The tilting head of a robot's wrist hangs in a fork and holds the last motor and reducer. Origin: where the tilt axis (y) crosses the tool axis (x, forward).

- Fork cheeks: inner faces at y = ±103 mm.
- Left trunnion: seats at y = +100, spigot 60 × 6 mm, nine M12 screws and a 12 mm pin on an 80 mm circle. Gear oil lies beyond it.
- Right trunnion: seats at y = −100, spigot 50 × 6 mm, six M8 on a 64 mm circle. Cables enter through its 36 mm bore.
- Reducer: flange 198 mm across at x = 140, pilot 154 mm, sixteen M8 and an 8 mm locating pin, sunk 12 mm at y = −91, on a 182 mm circle. Its body, up to 154 mm across, reaches back to x = 72.
- Behind it the motor is 128 mm across at x = 62 to 72, then 104 mm, back to x = −94.
- Rear cover: 160 mm across, four M5 on a 146 mm circle, at x = −98.
- Calibration gauge: a 6 mm hole, 8 mm deep, in the left side of the front flange at x = 133.
- Load: 185 kg at x = 500; peak tilt torque 2,400 N m.
- Sealed to IP67; 1,500 a year.

Two crossed barrels answer this: one along the tool for motor and reducer, one across it for the trunnions. A hollow of that shape suits a core, so the housing is sand cast in ductile iron, which also gives the stiffness and sound threads.

The tool barrel is 160 mm across with a 132 mm bore, which passes the motor's 128 mm flange and leaves a 14 mm wall. It widens to 198 mm at the front, where a pilot recess 24 mm deep and a 160 mm room behind it take the reducer. The cross barrel is about 148 mm thick, so the trunnion screws stand in solid metal. It ends at y = ±100, 3 mm from each cheek.

The two sides differ. On the left the spigot hole and the M12 holes are blind, so gear oil cannot reach the motor. On the right the bore runs through for the cables.

Both ends are turned, then the trunnion seats are bored. The static load is 185 × 9.81 × 0.5 = 907 N m, so the peak tilt torque of 2,400 N m decides. Even the plain 160 by 132 mm barrel, with a section modulus of 216,000 mm³, would bend under it at only 2,400,000 / 216,000 = 11 MPa, where ductile iron yields at 250 MPa or more.

The part in CadQuery (millimetres):

```python
"""Tilt housing."""

import math
import cadquery as cq

LEAD = 0.8  # lead-in chamfer of bores and shaft ends
SLIDE = 0.04
PITCH = {5: 0.8, 8: 1.25, 12: 1.75}
TAP_DRILL = {5: 4.2, 8: 6.8, 12: 10.2}

REDUCER_FLANGE, REDUCER_BODY = 99, 77  # radii
REDUCER_SCREWS_R = 91
TILT_SIDE, TILT_BACK, TILT_BARREL, TILT_FACE = 100, -98, 80, 140
WHEEL_5_SPIGOT, SUPPORT_SPIGOT = 60, 50
SPIGOT_LENGTH = 6

FLANGE = cq.Plane((TILT_FACE, 0, 0), (0, 1, 0), (1, 0, 0))
BACK = cq.Plane((TILT_BACK, 0, 0), (0, 1, 0), (-1, 0, 0))
GEAR_SIDE = cq.Plane((0, TILT_SIDE, 0), (1, 0, 0), (0, 1, 0))
CABLE_SIDE = cq.Plane((0, -TILT_SIDE, 0), (1, 0, 0), (0, -1, 0))
ZERO_MARK = cq.Plane((TILT_FACE - 7, REDUCER_FLANGE, 0), (1, 0, 0), (0, 1, 0))


def about_x(points):
    """A profile of corners (x, r), revolved about X."""
    return cq.Workplane("XY").polyline(points).close().revolve(360, (0, 0, 0), (1, 0, 0))


def about_y(points):
    """A profile of corners (r, y), revolved about Y."""
    return cq.Workplane("XY").polyline(points).close().revolve(360, (0, 0, 0), (0, 1, 0))


def drilled(places, d, depth, tap=0, thread=0):
    """Drilled holes, perhaps tapped; depth is that of the full diameter."""
    r, mouth = d / 2, (tap or d) / 2
    step = [(mouth, -thread), (r, -thread)] if tap else []
    tool = (
        cq.Workplane("XZ")
        .polyline([(0, 0), (mouth, 0), *step, (r, -depth), (0, -depth - 0.3 * d)])
        .close()
        .revolve(360, (0, 0, 0), (0, 1, 0))
        .val()
    )
    return places.eachpoint(lambda loc: tool.moved(loc), True)


def tapped(places, size, thread):
    return drilled(places, TAP_DRILL[size], thread + math.ceil(2 * PITCH[size]), size, thread)


# outside: the barrel along X, and the bosses along Y
barrel = (
    about_x([
        (TILT_BACK, 0), (TILT_BACK, TILT_BARREL), (40, TILT_BARREL),
        (76, REDUCER_FLANGE), (TILT_FACE, REDUCER_FLANGE), (TILT_FACE, 0),
    ])
    .edges("%CIRCLE").edges(">>X[1]").fillet(30)
    .edges("%CIRCLE").edges(">>X[-2]").fillet(25)
)
bosses = (
    about_y([
        (0, -TILT_SIDE), (51.16, -TILT_SIDE), (52, -TILT_SIDE + 2), (72, -TILT_SIDE + 2), (74, 0),
        (72, TILT_SIDE - 2), (54, TILT_SIDE - 2), (53.2, TILT_SIDE), (0, TILT_SIDE),
    ])
    .edges(cq.selectors.RadiusNthSelector(-2)).fillet(6)
)

# room inside, with the recess that takes the reducer
recess = REDUCER_BODY + SLIDE / 2
room = (
    about_x([
        (TILT_BACK, 0), (TILT_BACK, 66), (48, 66), (66, 80), (TILT_FACE - 26, 80),
        (TILT_FACE - 26 + 80 - recess, recess), (TILT_FACE - LEAD, recess),
        (TILT_FACE, recess + LEAD), (TILT_FACE, 0),
    ])
    .edges("%CIRCLE").edges(">>X[2]").fillet(5)
)


def side_bore(side, spigot, cast, depth):
    """A spigot bore with its lead-in, and the cast hole behind it."""
    r, seat = spigot / 2, TILT_SIDE - SPIGOT_LENGTH - 1
    corners = [
        (0, TILT_SIDE - depth), (cast / 2, TILT_SIDE - depth), (cast / 2, seat), (r, seat),
        (r, TILT_SIDE - LEAD), (r + LEAD, TILT_SIDE), (0, TILT_SIDE),
    ]
    return about_y([(x, side * y) for x, y in corners])


tilt = (
    barrel.union(bosses)
    .cut(room)
    .cut(side_bore(1, WHEEL_5_SPIGOT, 54, 26))
    .cut(side_bore(-1, SUPPORT_SPIGOT, 44, 50))
)

# reducer screws, and the diamond pin that clocks its case
tilt = tilt.cut(tapped(cq.Workplane(FLANGE).polarArray(REDUCER_SCREWS_R, 11.25, 360, 16), 8, 14))
tilt = tilt.cut(drilled(cq.Workplane(FLANGE).pushPoints([(-REDUCER_SCREWS_R, 0)]), 8, 12))

# nine screws, and a spring pin that clocks wheel and trunnion
tilt = tilt.cut(tapped(cq.Workplane(GEAR_SIDE).polarArray(40, 36, 288, 9), 12, 21))
tilt = tilt.cut(drilled(cq.Workplane(GEAR_SIDE).pushPoints([(40, 0)]), 12, 20))

# support and cover screws
tilt = tilt.cut(tapped(cq.Workplane(CABLE_SIDE).polarArray(32, 0, 360, 6), 8, 16))
tilt = tilt.cut(tapped(cq.Workplane(BACK).polarArray(73, 45, 360, 4), 5, 12))

# one of two reamed holes that stand in line when their axis is at zero, and take the calibration gauge
tilt = tilt.cut(drilled(cq.Workplane(ZERO_MARK).pushPoints([(0, 0)]), 6, 8))

result = tilt
```
